The outer top cover of a left-hand quadcopter arm closes over the motor and carries the rotor's upper bearing. With the fold axis at belly level as datum (u outward, v toward the outer flank, z up), it sits on the arm's base at z 7.2 and must stay under z 12.5, except near the rotor axis. The inner cover ends at u 20.2 at its top and, with its draft, at u 20.3 at the seam.

The motor is 7 x 16 mm and lies at v 4, z 7.2, from u 20 to 36. It gives off about 0.9 W in hover and needs air from the propeller above. The rotor axis is at (43, 4), with a 1.46 mm shaft, a 3 x 2 mm bush at z 9.3 to 11.3 and a propeller from z 13 up. Gears under the bush drive the shaft: a 3.8 mm pinion on the motor, at v 4, z 7.2, from u 37.9 to 40.7, and a crown gear, whose 3.4 mm hub carries a washer that ends at z 9.25. Lift pushes the bush upward with 0.3 N at most. The base offers two 1.2 mm pegs, 1.6 mm high, at (37.7, 8.3) and (49, 5.6), and a 1.4 mm screw from below at (48.3, 0.2). Expect a 10 N knock on top at u 36. Make 200,000 a year.

Bearing alignment comes first. The holes for the pegs are 1.18 mm, a light press on 1.2 mm, so this bush stays over the one in the base. The bush sits in six flats, 2.92 mm apart, that crush as it goes in. It bears upward on a shoulder of the roof, which takes the lift directly.

Two windows, 4.2 x 6.8 mm, open over the motor to the propeller's wash. Cross ribs beside them lead the air round the can. The same ribs carry flats that squeeze the motor when the screw draws the cap down, so the motor needs no glue.

One screw at the far end would leave the inner end free to lift. A tongue there reaches about 1.4 mm under the inner cover, which holds it down, and the tongue also stops the motor from sliding back. The cap is moulded ABS with 1.0 mm walls, and everything in it draws vertically. That fixes where its inner end lies. The tongue is 0.02 mm below the cap's own roof, and with the end at u 20.3 the roof would overhang it by 0.15 mm, a slit that no tool can form. The end faces of the two covers would also overlap by 0.01 mm at the seam, as both lean with their draft. So this cap's end is set back by 0.2 mm, to u 20.5 at the seam, and the rib behind it is trimmed to the same face. The covers then stand 0.19 mm apart at the seam and 0.37 mm at the top.

The part in build123d (millimetres):

```python
"""Motor cap left. x is the brief's u and z its z, but the finished part is mirrored, so that y is -v; all functions before that last step work with y as v."""

import functools
import math
from build123d import *

DRAFT, RIB_DRAFT = 1, 0.5  # walls; ribs and bores
WALL = 1.0
FRAME = 1.2
PLAY = 0.1  # a side, between mouldings
LEAD_IN = 0.3
SKIRT_X = 25  # from the body's middle to the arm's shoulder
PIVOT_X = 24
ROTOR_U, ROTOR_V = 43, 4
ARM_Z0, SEAM_Z, ARM_Z1, ARM_DRAFT = 1.2, 7.2, 12.2, 5
ARM_TOP_R, ARM_BOTTOM_R = 1.2, 2
SHOULDER_U, POD_END, POD_SIDE, POD_R = SKIRT_X - PIVOT_X, 51.4, -3, 4
ARM_PLAN = [(SHOULDER_U, -4.6, 0), (8, -4.9, 10), (21.5, -1.9, 40), (35, -1.8, 25), (41.5, POD_SIDE, 12), (POD_END, POD_SIDE, POD_R),
            (POD_END, 10.6, 7.5), (27, 9.9, 150), (SHOULDER_U, 6.6, 0)]  # corners and their radii, at the seam
CAP_U, CAP_GAP = 20.3, 0.2  # cross seam between the two caps
CAP_BACK = 0.2  # this cap's end is set back, clear of the inner cover's draft, and leaves no slit over the tongue
WINDOW_U, WINDOW_L, WINDOW_W, WINDOW_V = (23.7, 32.1), 4.2, 6.8, 4
HUB_R = 5
PEGS = [(37.7, 8.3), (49, 5.6)]
PEG_D = 1.2
POD_SCREW = (48.3, 0.2)
POD_TIE = (49.2, -0.6)
ARM_BOSS_D = 2.9
ARM_PILOT_D = 1.1
MOTOR_D = 7
MOTOR_L = 16
MOTOR_U = 36
MOTOR_PLAY = 0.2
BUSH_BORE, BUSH_D, BUSH_L, BUSH_Z = 1.5, 3, 2, (2.1, 9.3)  # sintered bush 1.5 x 3 x 2; lower and upper
BUSH_BOSS = 5.2
PRESS = 0.02  # interference of the pegs
CRUSH = 0.08  # across the flats that grip bushes and motor
PROP_HUB = 4
PROP_Z0 = 13


def tan(degrees):
    return math.tan(math.radians(degrees))


def outline(corners, grow=0):
    """A polygon whose corners (x, y, radius) are rounded; grow moves all its sides outward."""
    area = sum(a[0] * b[1] - a[1] * b[0] for a, b in zip(corners, corners[1:] + corners[:1]))
    corners, moved = corners[::1 if area > 0 else -1], []
    for before, corner, after in zip(corners[-1:] + corners, corners, corners[1:] + corners[:1]):
        a, b = ((Vector(q[:2]) - Vector(p[:2])).normalized().cross(Vector(0, 0, 1)) for p, q in ((before, corner), (corner, after)))
        moved.append((Vector(corner[:2]) + (a + b) * (grow / (1 + a.dot(b))), corner[2] and corner[2] + grow * math.copysign(1, a.cross(b).Z)))
    with BuildSketch() as shape:
        Polygon(*[point for point, _ in moved], align=None)
        for point, radius in moved:
            if radius > 0:
                fillet(shape.vertices().sort_by_distance(point)[0], radius)
    return shape.face()


def drafted(plan, z0, z1, draft=RIB_DRAFT, grow=0):
    """A prism on a face or on a list of corners, which has their size (and grow more all round) at z0, and narrows toward z1."""
    high = abs(z1 - z0)
    if draft < 0:
        return drafted(plan, z1, z0, -draft, grow - high * tan(draft))
    with BuildPart() as prism:
        with BuildSketch():
            add(outline(plan, grow) if isinstance(plan, list) else plan)
        extrude(amount=high, taper=draft)
    rises = prism.part.center().Z > 0
    return (prism.part if rises == (z1 > z0) else prism.part.mirror(Plane.XY)).moved(Location((0, 0, z0)))


def block(x0, x1, y0, y1, z0, z1, draft=RIB_DRAFT):
    """A rib or pocket that narrows from z0 toward z1."""
    return drafted([(x0, y0, 0), (x1, y0, 0), (x1, y1, 0), (x0, y1, 0)], z0, z1, draft)


def post(x, y, z0, z1, d, draft=RIB_DRAFT):
    """A boss or cored hole that is d across at z0 and narrows toward z1."""
    high, foot = abs(z1 - z0), Plane((x, y, z0), z_dir=(0, 0, z1 - z0))
    return Solid.make_cone(d / 2, d / 2 - high * tan(draft), high, foot) if draft else Solid.make_cylinder(d / 2, high, foot)


def mouth(x, y, z, inward, d, size=LEAD_IN):
    """The lead-in of a bore that is d across and runs up (1) or down (-1) from z."""
    return post(x, y, z - inward * 0.1, z + inward * (size + 0.1), d + 2 * size + 0.2, 45)


def handed(part, hand):
    return part if hand > 0 else part.mirror(Plane.XZ)


@functools.cache
def arm_half(side, inset=0):
    """The beam and pod above (1) or below (-1) the seam, or what lies inset inside them."""
    end, radius = (ARM_Z1 - inset, ARM_TOP_R) if side > 0 else (ARM_Z0 + inset, ARM_BOTTOM_R)
    with BuildPart() as half:
        add(drafted(ARM_PLAN, SEAM_Z, end, ARM_DRAFT, -inset))
        rim = half.faces().sort_by(Axis.Z)[-1 if side > 0 else 0].edges()
        fillet(rim.sort_by(Axis.X)[1:], max(radius - inset, 0.4))
    return half.part


def motor_room(flats=True):
    """Room for the can, with four flats, of which this cap has the upper two. The can crushes them as the screw draws the cap down; they centre it and keep it from turning."""
    with BuildPart() as room:
        with BuildSketch(Plane.YZ.offset(MOTOR_U + PLAY)), Locations((ROTOR_V, SEAM_Z)):
            Circle(MOTOR_D / 2 + 1.5 * PLAY)
            if flats:
                RegularPolygon((MOTOR_D - CRUSH) / 2, 4, major_radius=False, mode=Mode.INTERSECT)
        extrude(amount=-MOTOR_L - MOTOR_PLAY - PLAY)
    return room.part


def bush_seat(z0, z1):
    """A bore with six flats that the bush crushes; its mouth is at z0. The gear's hub keeps both bushes on their shoulders."""
    with BuildPart() as seat:
        with BuildSketch(Plane.XY.offset(z0)), Locations((ROTOR_U, ROTOR_V)):
            RegularPolygon((BUSH_D - CRUSH) / 2, 6, major_radius=False)
            Circle(BUSH_D / 2 + PLAY / 2, mode=Mode.INTERSECT)
        extrude(amount=z1 - z0)
        add(mouth(ROTOR_U, ROTOR_V, z0, 1 if z1 > z0 else -1, BUSH_D - CRUSH))
    return seat.part


def cross_rib(u, z0, z1, thick=FRAME):
    """A rib across the arm, thick at its free edge z0."""
    return block(u - thick / 2, u + thick / 2, -HUB_R, 3 * HUB_R, z0, z1, -RIB_DRAFT)


def cap_boss(at, tie, foot=SEAM_Z):
    posts = [post(*p, z, ARM_Z1 - WALL / 2, ARM_BOSS_D, -RIB_DRAFT) for p, z in ((at, foot), (tie, SEAM_Z))]
    return Part() + posts - post(*at, foot, ARM_Z1 - WALL + PLAY, ARM_PILOT_D)


def peg_boss(at):
    hole = [post(*at, SEAM_Z, ARM_Z1 - WALL - PLAY, PEG_D - PRESS, 0), mouth(*at, SEAM_Z, 1, PEG_D, LEAD_IN / 2)]
    return (post(*at, SEAM_Z, ARM_Z1 - WALL / 2, ARM_BOSS_D + PLAY, -RIB_DRAFT) & arm_half(1, WALL / 2)) - hole


def cap_windows():
    return [block(u - WINDOW_L / 2, u + WINDOW_L / 2, WINDOW_V - WINDOW_W / 2, WINDOW_V + WINDOW_W / 2, ARM_Z1 + 0.5, ARM_Z1 - WALL - 0.3) for u in WINDOW_U]


def cap_fittings():
    """Ribs that clamp the motor and lead the air from the windows round it, the upper bush's seat and the bosses."""
    roof = ARM_Z1 - WALL / 2
    with BuildPart() as fittings:
        for u in WINDOW_U:
            for s in (-1, 1):
                add(cross_rib(u + s * (WINDOW_L + WALL + 0.1) / 2, SEAM_Z + 0.5, roof, WALL))
        add(motor_room(), mode=Mode.SUBTRACT)
        add(post(ROTOR_U, ROTOR_V, BUSH_Z[1] + PLAY, roof, BUSH_BOSS, -RIB_DRAFT))
        add(cap_boss(POD_SCREW, POD_TIE))
        add(arm_half(1, WALL / 2), mode=Mode.INTERSECT)
        add([peg_boss(at) for at in PEGS])
    with BuildPart() as lap:  # the tongue: reaches under the inner cover, and is the motor's rear stop
        add(block(CAP_U - 1.5, WINDOW_U[0] - WINDOW_L / 2 - 0.5, ROTOR_V - 3.2, ROTOR_V + 2.6, ARM_Z1 - WALL - 0.02, SEAM_Z + 2.6))
        add(motor_room(flats=False), mode=Mode.SUBTRACT)
    return [fittings.part, lap.part]


@functools.cache
def make_motor_cap(hand=1):
    with BuildPart() as cap:
        add(arm_half(1))
        add(post(ROTOR_U, ROTOR_V, ARM_Z1, ARM_Z1 + 0.3, PROP_HUB + 0.6, 20))
        add(arm_half(1, WALL), mode=Mode.SUBTRACT)
        add(cap_windows(), mode=Mode.SUBTRACT)
        fittings, tongue = cap_fittings()
        add(fittings)
        add(block(-POD_END, CAP_U + CAP_GAP / 2 + CAP_BACK, -POD_END, POD_END, ARM_Z1 + 1, SEAM_Z - 1, DRAFT), mode=Mode.SUBTRACT)  # trims the end rib too
        add(tongue)
        add(bush_seat(BUSH_Z[1] + PLAY, BUSH_Z[1] + BUSH_L), mode=Mode.SUBTRACT)
        add(post(ROTOR_U, ROTOR_V, SEAM_Z, PROP_Z0, BUSH_BORE + 0.4, 0), mode=Mode.SUBTRACT)
    return handed(cap.part, hand)


result = make_motor_cap(-1)
```
